The hood over a gantry's carriage has a flat top of 2 mm steel sheet, 344 long and 215 wide, which would drum when the gantry brakes at 18.5 m/s². Two stiffeners go on its outside, running lengthwise, 45 to each side of the middle. Design the stiffener; with two hoods a machine we need 240 a year.

Measured from the stiffener's own middle, the hood's front edge lies 175 ahead and a taller cover stands 170 behind. Leave room at both ends to get round them in assembly. Each stiffener should make its half of the top at least 20 times as stiff lengthwise as the bare sheet. Hands and sleeves brush past, so no sharp upper edges, and dust should wipe off. Add as little weight as you can.

Half of the top, 107 wide and 2 thick, has a second moment of only 107 x 2³ / 12 = 71 mm⁴. A box section of 15 x 15 x 1.5 has about 2,200, some 30 times as much, and weighs 0.17 kg. It clears the target of 20 by itself, before the sheet's help is counted. 30 x 15 x 1.5 laid flat would have about 4,300, some 60 times the sheet's, which is more than is asked and costs another 0.1 kg. A wall of 1 would still give 24 times and save 0.05 kg, but it burns through more easily when it is welded to the sheet.

Box section also comes with rounded corners, so its long edges catch no sleeve, and its smooth top wipes clean. Its ends are sawn square, and left so they would have sharp upper edges and a hollow that gathers dust. Both are therefore deburred, and closed after coating with round-edged plastic plugs for 15 x 15 x 1.5 section. A folded strip would need bending for the same result; this only needs sawing to length, deburring and two plugs.

At 290 long it stops 30 short of the hood's front edge and 25 short of the tall cover; the plugs' heads take about 4 of each. One 15 wide side lies on the sheet and gives two long edges for short welds. It is S235, welded to the hood and powder coated with it.

CAD program (CadQuery, mm):

```python
"""Cover rib."""

import cadquery as cq

RIB = (290, 15, 15)
RIB_WALL = 1.5


def tube(length, width, height, wall):
    """Cold-formed box section."""
    section = (
        cq.Sketch()
        .rect(width, height)
        .vertices()
        .fillet(2 * wall)
    )
    bore = (
        cq.Sketch()
        .rect(width - 2 * wall, height - 2 * wall)
        .vertices()
        .fillet(wall)
    )
    plane = cq.Workplane("YZ", origin=(-length / 2, 0, height / 2))
    return plane.placeSketch(section).extrude(length).cut(plane.placeSketch(bore).extrude(length))


# The sawn ends are deburred, and closed with plastic plugs after coating
result = tube(*RIB, RIB_WALL)
```
